Inside a robot gripper's tubular stem, this rod carries the air cylinder's stroke to a grooved spool that moves the fingers. Datum: the end face of the cylinder's piston rod, with the gripper closed on a coil.

- Piston rod: 16 mm across, inside thread M10, 16 mm deep.
- Spool: 16 mm thick, with a 6.6 mm hole through it. Its near face belongs at 246.5 mm.
- A plain bush, 12.06 mm bore and 10 mm long, guides the rod from 217 mm on. The total stroke is 15 mm.
- The stem's bore is 18 mm. It is slid over after the rod has been tightened.
- Force: 1,870 N pushing, 1,750 N pulling.
- Damp, dusty air, and no regular oiling.
- 200 a year.

The bush sets the diameter at 12 mm, which leaves 3 mm all round in the stem. Damp air and no oil call for 304 stainless steel. I turn and thread the ends, then grind the rod centreless so it runs smoothly in the bush.

Pushing is the main load on a long, thin rod. With pinned ends Euler's formula gives π² × 193,000 × 1,018 / 246.5² = 32 kN, but that is about 280 MPa on the rod's 113 mm², and 304 yields at about 205 MPa, or 23.2 kN. So Johnson's formula applies: it would buckle at 23.2 × (1 − 23.2 / (4 × 32)) = 19 kN, still ten times 1,870 N.

The M10 stud is 15 mm long and stays short of the 16 mm hole's bottom, so the shoulder seats on the piston rod. The push then passes through the shoulder, not the thread. A 7.8 mm relief behind the thread makes that seat possible. Pulling, it sees 1,750 / 47.8 = 37 MPa.

The far end has an M6 thread 16 mm deep for the spool's screw. A 4 mm cross hole at 32 mm takes a bar for tightening, and never reaches the bush.

The model, in FreeCAD:

```python
"""Push rod."""

import math
import FreeCAD as App
import Part
from FreeCAD import Vector

PITCH = {6: 1}

UNION_H = 34
CYLINDER_PLATE_T = 16
CYLINDER_L = 64
STROKE = 15
GRIP_TRAVEL = 9
CYLINDER_Z = UNION_H + CYLINDER_PLATE_T
STEM_PLATE_Z, STEM_PLATE_T, STEM_PILOT_H = CYLINDER_Z + CYLINDER_L, 25, 3
STEM_L = 212
STEM_Z = STEM_PLATE_Z + STEM_PLATE_T - STEM_PILOT_H
HEAD_Z = STEM_Z + STEM_L - STEM_PILOT_H
PIVOT_Z = 39
NOSE_Z = GRIP_TRAVEL - STROKE / 2
ROD_D = 12
SPOOL_H = 16
SPOOL_Z = HEAD_Z + PIVOT_Z + NOSE_Z - SPOOL_H / 2
SPOOL_BOLT_M, SPOOL_BOLT_L = 6, 30
ROD_STUD_M, ROD_STUD_L = 10, 15
ROD_RELIEF_D, ROD_RELIEF_L = 7.8, 4
ROD_Z = STEM_PLATE_Z + 8 + GRIP_TRAVEL
ROD_L = SPOOL_Z - ROD_Z
EDGE = 0.3

# (r, z) along the outside, with its edges chamfered
profile = [
    (0, -ROD_STUD_L),
    (ROD_STUD_M / 2 - EDGE, -ROD_STUD_L),
    (ROD_STUD_M / 2, -ROD_STUD_L + EDGE),
    (ROD_STUD_M / 2, -ROD_RELIEF_L - EDGE),
    (ROD_STUD_M / 2 - EDGE, -ROD_RELIEF_L),
    (ROD_RELIEF_D / 2, -ROD_RELIEF_L),
    (ROD_RELIEF_D / 2, 0),
    (ROD_D / 2 - EDGE, 0),
    (ROD_D / 2, EDGE),
    (ROD_D / 2, ROD_L - EDGE),
    (ROD_D / 2 - EDGE, ROD_L),
    (0, ROD_L),
]
points = [Vector(r, 0, z) for r, z in profile]
section = Part.Face(Part.makePolygon(points + points[:1]))
piece = section.revolve(Vector(0, 0, 0), Vector(0, 0, 1), 360)

# tapped hole for the spool's bolt, with its core drilled deeper
pitch = PITCH[SPOOL_BOLT_M]
tap_depth = math.ceil(SPOOL_BOLT_L - SPOOL_H + 1.5 * pitch)
drilled = tap_depth + 3 * pitch
thread = Part.makeCylinder(SPOOL_BOLT_M / 2, tap_depth + 0.2, Vector(0, 0, ROD_L - tap_depth))
core = Part.makeCylinder((SPOOL_BOLT_M - pitch) / 2, drilled, Vector(0, 0, ROD_L - drilled))

TOMMY_HOLE = Part.makeCylinder(2, ROD_D + 2, Vector(-ROD_D / 2 - 1, 0, 32), Vector(1, 0, 0))  # for tightening the rod

result = piece.cut(thread).cut(core).cut(TOMMY_HOLE)
Part.show(result)
```
